Fingers must be kept out of a 40 mm fan by two wire rings, and this leg carries them from two of the fan's screws. Seen along the fan's axis, the screws are 22.6 mm out and 90 degrees apart, 4.2 mm thick with 6.8 mm heads. The rings are of 1.4 mm wire, 14.7 and 8.3 mm in radius, and their wire's centre lies 2.3 mm in front of the panel that the screws clamp against. An identical leg comes from the other two screws and must not touch this one; each guard has two, so 400,000 a year.

I bend the leg from one length of 1.4 mm mild steel wire, plated once the guard is welded. It starts and ends in an open eye of 3 mm centre radius, which leaves 4.6 mm inside for the screw and puts the wire's middle under its head.

From each eye the wire cranks up 3 mm and in to the line through the fan's axis. There it passes over both rings and touches them, as resistance welding needs. The cranks end outside the larger ring, so the wire is straight at every weld.

The two arms meet in a V. Its point is rounded to 4.8 mm, which pulls it back about 2 mm from the axis and leaves 2.6 mm between the two legs. The cranks have a centre radius of 2.1 mm, so the inside radius equals the wire's thickness, which forms without cracking.

The model, in FreeCAD:

```python
"""Guard leg. z = 0 is the middle of the wire in the eyes, 0.7 mm in front of the panel; z points away from the panel."""

import FreeCAD as App
import Part
from FreeCAD import Vector
from math import sin, sqrt, tan

FAN_PITCH = 32
WIRE, RING_R, LEG_LIFT, APEX_R, EYE_R, KINK_R = 1.4, (14.7, 8.3), 3, 4.8, 3, 2.1


def fillet_polyline(points, radii):
    """The edges of an open polyline in space, each inner corner rounded to its own radius."""
    edges, start = [], points[0]
    for before, corner, after, radius in zip(points, points[1:], points[2:], radii):
        u, v = (before - corner).normalize(), (after - corner).normalize()
        half = u.getAngle(v) / 2
        setback = radius / tan(half)
        middle = corner + (u + v).normalize() * (radius / sin(half) - radius)
        edges.append(Part.LineSegment(start, corner + u * setback).toShape())
        edges.append(Part.Arc(corner + u * setback, middle, corner + v * setback).toShape())
        start = corner + v * setback
    return [*edges, Part.LineSegment(start, points[-1]).toShape()]


def guard_leg_path():
    """A V about the fan's axis (z), cranked down at each end to an eye round a screw."""
    screw, kink = FAN_PITCH / sqrt(2), RING_R[0] + 1.7
    ends, apex = [], Vector(0, 0, LEG_LIFT)
    for s in (1, -1):
        out, aside = Vector(1, s, 0).normalize(), Vector(-1, s, 0).normalize()
        eye = out * screw
        ends.append(([eye - out * EYE_R, eye + out * EYE_R, eye + aside * EYE_R],
                     [eye + aside * EYE_R, out * (screw - 3.3) + aside * EYE_R, apex + out * kink]))
    (first, a), (last, b) = ends
    return Part.Wire([
        Part.Arc(*first).toShape(),
        *fillet_polyline([*a, apex, *b[::-1]], [KINK_R, KINK_R, APEX_R, KINK_R, KINK_R]),
        Part.Arc(*last[::-1]).toShape(),
    ])


path = guard_leg_path()
# the wire starts on the inner side of the first eye, square to the leg
start = Vector(1, 1, 0).normalize() * (FAN_PITCH / sqrt(2) - EYE_R)
profile = Part.Wire([Part.Circle(start, Vector(1, -1, 0), WIRE / 2).toShape()])
leg = path.makePipeShell([profile], True, False, 1)

result = leg
Part.show(result)
```
